This front frame carries the plug-in display and network electronics of a rack unit, 4,000 a year. Measured from the unit's middle (x), mid height (v) and face, it fits between neighbours at x 46.8 and 202, before a steel wall 8 mm deep that is open from x 57 to 195, where floor and lid lie at v ±20.65 and need support. At the left a notch 24.4 high and 2.2 deep reaches x 44; at the right are M3 threads at 207.5, ±5.5. The right neighbour is an end cap, which is lifted off before the frame is moved; its left edge has an opening 24.2 high and 6 deep, next to the steel, and behind that it is hollow to x 214. A board 17.7 deep has holes at 62, ±14; 130.5, −13; 155, 14.5; 185, −14. Show a 37.5 × 29.5 screen at 93.3, 0 on 46.6 × 34.6 glass at 89.8, 10.6 mm keys at 120.5, 0 and ±12, 1.5 mm lamps at 129, 9.1 and 12.5 and at 134 and 137.4, 1.6, a reset at 160, −11, and sockets 16.2 × 16.5 at 141.8, 11.3 (cable pull 50 N), 13.6 × 16 at 141.8, −11.3 and 14.8 × 7.4 at 164.5, 6.4. The first two sockets stand 16.5 mm off the board, and the keys have flanges 11.6 mm square behind the face.

The frame must place many parts and come out forward, so it is moulded in flame-retardant PC-ABS with a 2 mm face. A 3 mm tongue enters the notch at the left. A 2 mm ear at the right takes both screws, and its edge ribs serve as a grip. Sliding 3.5 mm to the right frees the tongue.

Twelve fins ride between floor and lid with about 0.2 mm of play, guide the frame in by chamfered tips, and prop both sheets where the wall is missing. The inner ends of four of them place the display's glass in height.

The jacks are taller than their 14.6 mm windows. A cable's pull lands on lips 1.1 mm thick; at the network jack they are 1.15 mm deep, and 25 N on each gives at most 9 MPa. The ear's root sees about 30 N × 6.5 mm ÷ 13.3 mm³ = 15 MPa.

Five bosses take tapping screws. The face is thinned round them against sink marks.

The part in CadQuery (millimetres):

```python
"""Module bezel. It lies face up: x is the unit's x, y is v, the face is at z = 0 and depths run toward -z."""

import cadquery as cq
from math import copysign, radians, tan

H = 43.7
MID = H / 2
T = 1.2
FRONT = 8  # depth of the front mouldings; the steel begins behind them
BAY = (57, 195)  # gap in the front wall for the module
WALL, DRAFT, PIN_DRAFT, RIB = 2, 1, 0.5, 1.3
SEAMS, SEAM_GAPS = (47, 201.5), (0.4, 1)  # the wide one takes a blade, to lift the end cap
SEAM_R = 0.8
EDGE_R = 0.6
BEZEL_X = (SEAMS[0] + SEAM_GAPS[0] / 2, SEAMS[1] - SEAM_GAPS[1] / 2)
PLAY = 0.2  # a side, round all that passes through the front
PCB_Z = -17.7  # face of the board
BOSS_D, PILOT = 5.8, 2.4  # for tapping screws 2.9
MOAT_W, MOAT_Z = 1, -1.5  # the wall is thinned round each boss and under its bore, against sink marks
PEG_Z = -11
TONGUE = (3, 24)
MODULE_EAR, EAR_GRIP, MODULE_HOLE = (11, 20), 5.5, 3.4
MODULE_SCREW_X = 207.5
MODULE_SCREWS = [(MODULE_SCREW_X, s * 5.5) for s in (-1, 1)]
KEY_D = 10.6
KEY_FLANGE = 11.6
KEY_PITCH = 12
MENU_X = 120.5
MENU_KEYS = [(MENU_X, i * KEY_PITCH) for i in (1, 0, -1)]
RESET, PINHOLE = (160, -11), 1.5
(LOAD_X, LOAD_V), (NET_X, NET_V), STATUS_PITCH = (129, 10.8), (135.7, 1.6), 3.4  # two pairs of status lamps
STATUS_DOTS = {1.5: [(LOAD_X, LOAD_V + s * STATUS_PITCH / 2) for s in (1, -1)] + [(NET_X + s * STATUS_PITCH / 2, NET_V) for s in (-1, 1)]}
FOOT_Z = PCB_Z + 1.3
STATUS_BAFFLES = [(127, LOAD_V, 130.3, LOAD_V), (NET_X, -0.2, NET_X, 2.7)]
SCREEN, SCREEN_AT = (37.5, 29.5), (93.3, 0)
LCD = (46.6, 34.6, 2.5)
LCD_AT = (89.8, 0)
RJ45, RJ45_AT = (16.2, 16.5), (141.8, 11.3)
RJ12, RJ12_AT = (13.6, 16), (141.8, -11.3)
JACK_H, JACK_WINDOW = 16.5, 14.6  # the jacks are taller than their windows, so that a pull on a cable ends on the bezel
USB = (14.8, 7.4)
USB_AT = (164.5, 6.4)
MODULE_BOSSES = [(62, 14), (62, -14), (130.5, -13), (155, 14.5), (185, -14)]
FINS_X = sorted({85, 108, *(x for x, _ in MODULE_BOSSES)})  # the bezel's fins ride on the floor, prop the cover and place the display
FIN_V, FIN_Z, FIN_LEAD = MID - T - PLAY / 2, -14, 0.8
UP = (True, True, False)
BEZEL_SPAN = (*BEZEL_X, SEAM_R)
RIM_V = MID - WALL / 2


def rounded(w, h, r):
    return cq.Sketch().rect(w, h).vertices().fillet(r)


def drafted(places, d, draft):
    """Cones from the board's face up to the back of the thinned wall."""
    h = MOAT_Z - PCB_Z
    pin = cq.Solid.makeCone(d / 2, d / 2 - h * tan(radians(draft)), h)
    return cq.Workplane(origin=(0, 0, PCB_Z)).pushPoints(places).eachpoint(lambda loc: pin.moved(loc))


def ribs(lines, end, start=MOAT_Z):
    """Drafted walls along (x0, v0, x1, v1), from the back of the face to a level; a line that has breadth gives a block."""
    walls = cq.Workplane()
    for x0, v0, x1, v1 in lines:
        plane = cq.Plane(((x0 + x1) / 2, (v0 + v1) / 2, start), (1, 0, 0), (0, 0, end - start))
        walls = walls.union(
            cq.Workplane(plane)
            .rect(abs(x1 - x0) or RIB, abs(v1 - v0) or RIB)
            .extrude(abs(end - start), taper=PIN_DRAFT)
        )
    return walls


def front_body(left, right, r):
    """The solid outside of one length of the front."""
    return (
        cq.Workplane(origin=((left + right) / 2, 0, -FRONT))
        .placeSketch(rounded(right - left, H, r))
        .extrude(FRONT, taper=DRAFT)
        .faces(">Z").edges().chamfer(EDGE_R / 2)
    )


def front_shell(span, bosses, walls):
    """That body cored out, with bosses for a board, and the walls that tie them to the rim."""
    left, right = span[:2]
    core = (
        cq.Workplane(origin=((left + right) / 2, 0, -FRONT))
        .placeSketch(rounded(right - left - 2 * WALL + 0.4, H - 2 * WALL + 0.4, 1))
        .extrude(FRONT - WALL, taper=DRAFT)
    )
    moats = (
        cq.Workplane(origin=(0, 0, PCB_Z))
        .pushPoints(bosses)
        .circle(BOSS_D / 2 + MOAT_W)
        .extrude(MOAT_Z - PCB_Z)
    )
    shell = front_body(*span).cut(core).cut(moats).union(drafted(bosses, BOSS_D, -PIN_DRAFT))
    for wall in walls:
        shell = shell.union(wall)
    return shell.cut(drafted(bosses, PILOT, PIN_DRAFT))


def bezel_lugs():
    """The tongue at the module's left end, and at its right the ear, with a rib along each edge to pull it by."""
    (left, right), top = BEZEL_X, WALL - FRONT
    root, tip, v = right - WALL / 2, right + MODULE_EAR[0], (MODULE_EAR[1] - RIB) / 2
    tongue = (
        ribs([(left - TONGUE[0], -TONGUE[1] / 2, left + WALL / 2, TONGUE[1] / 2)], top, -FRONT)
        .faces(">Z").edges("<X").chamfer(EDGE_R)
    )
    ear = ribs([(root, -v, tip, v)], top, -FRONT)
    grips = ribs([(root, s * v, tip, s * v) for s in (-1, 1)], EAR_GRIP - FRONT, -FRONT)
    return tongue.union(ear).union(grips)


lcd_left, lcd_v, key_x = LCD_AT[0] - LCD[0] / 2 - PLAY, LCD[1] / 2 + PLAY, MENU_X - KEY_FLANGE / 2 - PLAY - RIB / 2
fins = (
    ribs([(x, v, x, copysign(FIN_V, v)) for x, v in [(x, s * lcd_v) for x in FINS_X for s in (-1, 1)] + MODULE_BOSSES], FIN_Z)
    .faces("<Z").edges("<Y or >Y").chamfer(FIN_LEAD)
)
stops = ribs([(BAY[0], v, lcd_left, v) for _, v in MODULE_BOSSES[:2]], PEG_Z)  # from the bay's edge to the display
divider = ribs([(key_x, -RIM_V, key_x, RIM_V)], -FRONT)  # between the display and the keys' flanges
bezel = front_shell(BEZEL_SPAN, MODULE_BOSSES, [fins, stops, divider, ribs(STATUS_BAFFLES, FOOT_Z), bezel_lugs()])

for (w, h), at in ((RJ45, RJ45_AT), (RJ12, RJ12_AT)):
    seat = cq.Workplane(origin=(*at, -WALL))
    bezel = bezel.cut(seat.box(w + 2 * PLAY, h + 2 * PLAY, WALL + PCB_Z + JACK_H + PLAY / 2, centered=UP))
    bezel = bezel.cut(seat.box(w + 2 * PLAY, JACK_WINDOW, WALL, centered=UP))

bezel = bezel.cut(
    cq.Workplane(origin=(0, 0, -FRONT)).pushPoints(MODULE_SCREWS).circle(MODULE_HOLE / 2).extrude(WALL)
)

for d, places in STATUS_DOTS.items():
    bezel = bezel.cut(cq.Workplane().pushPoints(places).circle(d / 2 + PLAY).extrude(-WALL))

result = (
    bezel
    .cut(cq.Workplane().pushPoints(MENU_KEYS).circle(KEY_D / 2 + PLAY).extrude(-WALL))
    .cut(cq.Workplane().pushPoints([RESET]).circle(PINHOLE / 2).extrude(-WALL))
    .cut(cq.Workplane(origin=(*SCREEN_AT, 0)).placeSketch(rounded(*SCREEN, 1)).extrude(-WALL))
    .cut(
        cq.Workplane(origin=(*USB_AT, 0))
        .placeSketch(rounded(USB[0] + 2 * PLAY, USB[1] + 2 * PLAY, PLAY))
        .extrude(-WALL)
    )
)
```
